- Fixed axle for a small plastic roller under a toy.
- Datum: middle of the axle.
- Two plastic cheeks carry it, each 2.7 mm thick; their outer faces lie 19 mm apart. The holes are drilled 2.1 mm.
- The roller between them has a bore of 2.25 mm, 13 mm long, and turns dry on the axle.
- Just outside the cheeks the housing's back passes 1.54 mm from the axle's centre line.
- Load: up to 36 N across the axle, spread along the roller's bore.
- It must not work its way out, and a child must not be able to remove it.
- 20,000 a year, used indoors.

The pin has to stay in for good, and there is little room beside the cheeks. A rivet does both without a further part. One head is formed on the wire beforehand; the tail is closed over the far cheek once the roller is in place.

Brass C260 heads and rivets cold without cracking, doesn't rust, and runs well against a dry plastic bore.

The shank is 2 mm. Over the 13.6 mm between the cheeks, 36 N gives 36 × 13.6 / 8 = 61 N mm. Divided by a section modulus of 0.785 mm³, that is 78 MPa, which drawn brass carries. Each cheek sees 18 / (2 × 2.7) = 3.3 MPa.

Both heads are 2.9 mm across and 0.8 mm high. Their radius of 1.45 mm just passes the housing's back at 1.54 mm, and still covers the 2.1 mm hole by 0.4 mm all round.

CAD program (build123d, mm):

```python
"""Roller pin, drawn as riveted. It lies along Z: z = 0 is the underside of the head formed beforehand, and the middle of the axle is at z = -9.5."""

from build123d import *

ROLLER_PIN_D = 2
CHEEKS_W = 19
RIVET_HEAD_D, RIVET_HEAD_H, RIVET_TAIL = 2.9, 0.8, 1.6


def section(*points):
    """A closed section in the XZ plane. A point with a third value is reached by an arc of that radius, clockwise if positive."""
    with BuildSketch(Plane.XZ) as sketch:
        with BuildLine():
            for a, b in zip(points, points[1:] + points[:1]):
                RadiusArc(a[:2], b[:2], b[2]) if len(b) == 3 else Line(a[:2], b[:2])
        make_face()
    return sketch.sketch


def roller_pin_section(riveted):
    r, end = ROLLER_PIN_D / 2, -CHEEKS_W
    head = [(0, RIVET_HEAD_H), (RIVET_HEAD_D / 2 - 0.3, RIVET_HEAD_H), (RIVET_HEAD_D / 2, RIVET_HEAD_H - 0.3), (RIVET_HEAD_D / 2, 0), (r, 0)]
    tail = [(x, end - z) for x, z in reversed(head)] if riveted else [(r, end - RIVET_TAIL + 0.2), (r - 0.2, end - RIVET_TAIL), (0, end - RIVET_TAIL)]
    return head + tail


riveted = True

with BuildPart() as pin:
    revolve(section(*roller_pin_section(riveted)), Axis.Z)

result = pin.part
```
